A latch in a wafer pod's door must stay where its key leaves it, locked or open, and this part holds the cam at both ends of its 90° turn; 60,000 are needed a year. The cam's hub, 28 mm across and of glass-filled PPS, brings a V notch to face the x axis at each end, 1.4 mm deep, with flanks at 28° to the tangent, from z 15 to 22 behind the door's outer face; measured from the key's axis, the chassis offers a peg with crush ribs, 3 mm across, at x 16.5, y -17, and a plain 3 mm post at x 18.7, y 17, both standing on a skin at z 22.2 and reaching out past z 15. It works without grease, is washed at 60 °C and dried at 70 °C, and may add at most 0.65 N m to the key's torque.

Spring, nose and eye are one acetal moulding, since acetal springs back and slides dry on PPS. The outline is the same through its 6 mm height, so a simple two-part tool with a pin for the eye makes it.

The eye presses onto the peg, and the other end rests against the post and runs 3 mm past its centre, free to slide as the leaf bends. Between notches the hub pushes the nose back 1.7 mm. Over the 34 mm span, a leaf 1.3 mm thick then strains by 6 x 1.3 x 1.7 / 34² = 1.1% if the eye can turn. A gripping eye raises that, so life needs a test.

The leaf pushes with 48 x 2,700 MPa x 1.1 mm⁴ x 1.7 mm / (34 mm)³ = 6 N. At a notch's edge, 38° steep plus 17° for friction, that takes 6 N x tan 55° x 14 mm = 0.12 N m if the eye can turn. An eye that grips fast makes the leaf about 110 / 48 = 2.3 times as stiff and takes some 0.28 N m, still inside the limit. In the notch it stays bent by about 0.35 mm, so the cam cannot rattle.

The nose is a fold in the leaf; solid, it would be 4.8 mm thick and could sink.

The part in build123d (millimetres):

```python
"""Detent."""

from functools import cache
from math import radians, tan
from build123d import *

DRAFT = 0.6
SLOPE = tan(radians(DRAFT))
PEG_D = 3
CUT = Mode.SUBTRACT
HUB_R = 14
DETENT_X, DETENT_SPAN, DETENT_T, DETENT_H, NOTCH = 16.5, 34, 1.3, 6, 1.4


def polygon(points):
    """A face; a third number rounds that corner."""
    with BuildSketch() as s:
        Polygon(*[at[:2] for at in points], align=None)
        for x, y, r in (at for at in points if len(at) == 3):
            fillet(s.vertices().sort_by_distance((x, y, 0))[0], r)
    return s.face()


def turned(points):
    """A section (r, z) revolved about Z."""
    with BuildPart() as p:
        with BuildSketch(Plane.XZ):
            add(polygon(points))
        revolve(axis=Axis.Z)
    return p.part


def peg_hole(d, z0, z1):
    """A drafted hole, d across at its mouth z0."""
    return boss(d - 2 * abs(z1 - z0) * SLOPE, z0, z1)


def boss(d, z0, z1):
    """A drafted round boss or core pin from z0, d across at its free end z1."""
    return turned([(0, z0), (d / 2 + abs(z1 - z0) * SLOPE, z0), (d / 2, z1), (0, z1)])


@cache
def make_detent():
    """A leaf between two posts; its V nose presses into the cam's notch.

    The origin lies at x 16.5, y 0 from the key's axis and z 21.9 behind the door's outer face; Z points away from that face.
    """
    fold = DETENT_X - DETENT_T / 2 - HUB_R + NOTCH + 0.25
    with BuildPart() as p:
        with BuildSketch():
            face = [(-DETENT_T / 2, -DETENT_SPAN / 2), (-DETENT_T / 2, -fold - 0.2), (-DETENT_T / 2 - fold, -0.2)]
            back = [(DETENT_T / 2, -DETENT_SPAN / 2), (DETENT_T / 2, 0.4 - fold), (DETENT_T / 2 + 0.9 - fold, -0.5)]
            far = lambda side: [(x, -y + 3 * (y < -9)) for x, y in reversed(side)]
            Polygon(*face, *far(face), *reversed(back + far(back)), align=None)
            with Locations((0, -DETENT_SPAN / 2)):
                Circle(PEG_D / 2 + 1.5)
        extrude(amount=DETENT_H, dir=(0, 0, -1))
        add(Pos(0, -DETENT_SPAN / 2) * peg_hole(PEG_D, 0, -DETENT_H), mode=CUT)
    return p.part


result = make_detent()
```
